A small bronze sheave at the robot's knee turns a steel rope through about a right angle. Design the stub it spins on. It is held at one end only, by an aluminium ear.

Work from the floor of the ear's seat. The seat is a round recess 5.1 mm in diameter and 1.2 mm deep, with a 3.4 mm hole on through the remaining 2 mm of the ear. The sheave has a 5 mm bore and is 2.8 mm wide. It should have 0.2 mm of end play, and must not come off.

The rope pulls 400 N on both legs, so the sheave presses sideways with about 570 N, 1.5 mm outside the seat's mouth. The rope is laid in the groove before the stub goes in. Four a year.

The side load should go into the seat, not into a screw. So the axle's plain end, 4.97 mm across, stands in the recess with 0.13 mm of play and bears on its wall, and an M3 screw from outside clamps it to the floor.

At the seat's mouth the bending is 570 × 1.5 = 855 N mm. The thread makes the axle hollow there, leaving about 10.4 mm³, so the stress is about 82 MPa. 303 stainless takes that, turns well and runs cleanly in bronze.

So shallow a seat does not keep the axle from tipping; the screw's clamp does. The end bears on the floor out to 2.3 mm from its middle, so 855 N mm needs a clamp of about 370 N. An M3 screw tightened to 1 N m gives about 1600 N.

The length under the head is the sum of what it holds: 1.2 mm of seat, 2.8 mm of sheave and 0.2 mm of play, 4.2 mm in all. An 8 mm head, 1.2 mm thick, keeps the sheave on. The M3 thread goes right through, which gives the screw all the length there is in so short a piece. It is turned, tapped and parted off in one chucking.

About half of the screw's 1 N m reaches the axle through the thread. A plain round head would offer no hold against that, and the axle could turn with its screw instead of being clamped. So a screwdriver slot runs across the head, 1 mm wide and 0.6 mm deep, sawn after parting off.

CAD program (build123d, mm):

```python
"""Sheave axle."""

from build123d import *

CORE = {3: 2.5, 4: 3.3, 6: 5}
PIN_PLAY = 0.03
SIDE_PLAY = 0.2
DRUM_T = 1.6
DRUM_RIM = 0.6
AXLE_D, AXLE_SEAT, AXLE_HEAD_D, AXLE_HEAD = 5, 1.2, 8, 1.2
DRIVER_SLOT_W, DRIVER_SLOT = 1, 0.6  # a screwdriver holds the axle here while its screw is turned
Z = Vector(0, 0, 1)


def hole(at, along, d, depth, **more):
    """A drilled hole, depth deep at its full diameter; more: tap, tap_depth, ream, countersink."""
    return dict(at=tuple(Vector(at)), along=tuple(Vector(along)), d=d, depth=depth, **more)


def tapped(at, along, size, thread):
    return hole(at, along, CORE[size], thread + size * 0.6, tap=size, tap_depth=thread)


def drill(holes):
    """Cuts the holes from the part being built."""
    tools = []
    for h in holes:
        r, depth = h.get("ream", h["d"]) / 2, h["depth"]
        mouth = h.get("tap", 2 * r) / 2
        sink = h.get("countersink", 2 * mouth) / 2
        line = [(0, -0.01), (sink, -0.01)] + [(sink, 0), (mouth, sink - mouth)] * (sink > mouth)
        line += [(mouth, h["tap_depth"]), (r, h["tap_depth"])] if "tap" in h else []
        line += [(r, depth), (0, depth + 0.6 * r)]
        tool = Solid.revolve(Face(Wire.make_polygon([(a, 0, b) for a, b in line])), 360, Axis.Z)
        tools.append(Plane(h["at"], z_dir=h["along"]).location * tool)
    for group in {h["along"] for h in holes}:
        add([t for t, h in zip(tools, holes) if h["along"] == group], mode=Mode.SUBTRACT)


def turned(profile):
    """Revolves (radius, z) points about z; a third value rounds that corner."""
    with BuildSketch(Plane.XZ) as half:
        Polygon(*(point[:2] for point in profile), align=None)
        for r, z, radius in (point for point in profile if len(point) > 2):
            fillet(half.vertices().sort_by_distance((r, z, 0))[0], radius)
    revolve(half.sketch, Axis.Z)


SHEAVE_W = DRUM_T + 2 * DRUM_RIM
AXLE_R, AXLE_GRIP = (AXLE_D - PIN_PLAY) / 2, AXLE_SEAT + SHEAVE_W + SIDE_PLAY
SHEAVE_AXLE = [(0, 0), (AXLE_R - 0.2, 0), (AXLE_R, 0.2), (AXLE_R, AXLE_GRIP), (AXLE_HEAD_D / 2, AXLE_GRIP), (AXLE_HEAD_D / 2, AXLE_GRIP + AXLE_HEAD), (0, AXLE_GRIP + AXLE_HEAD)]
AXLE_THREAD = tapped((0, 0, 0), Z, 3, AXLE_GRIP + AXLE_HEAD + 1)
profile = SHEAVE_AXLE
holes = [AXLE_THREAD]

with BuildPart() as shaft:
    turned(profile)
    drill(holes)
    with Locations((0, 0, AXLE_GRIP + AXLE_HEAD)):
        Box(2 * AXLE_HEAD_D, DRIVER_SLOT_W, 2 * DRIVER_SLOT, mode=Mode.SUBTRACT)

result = shaft.part
```
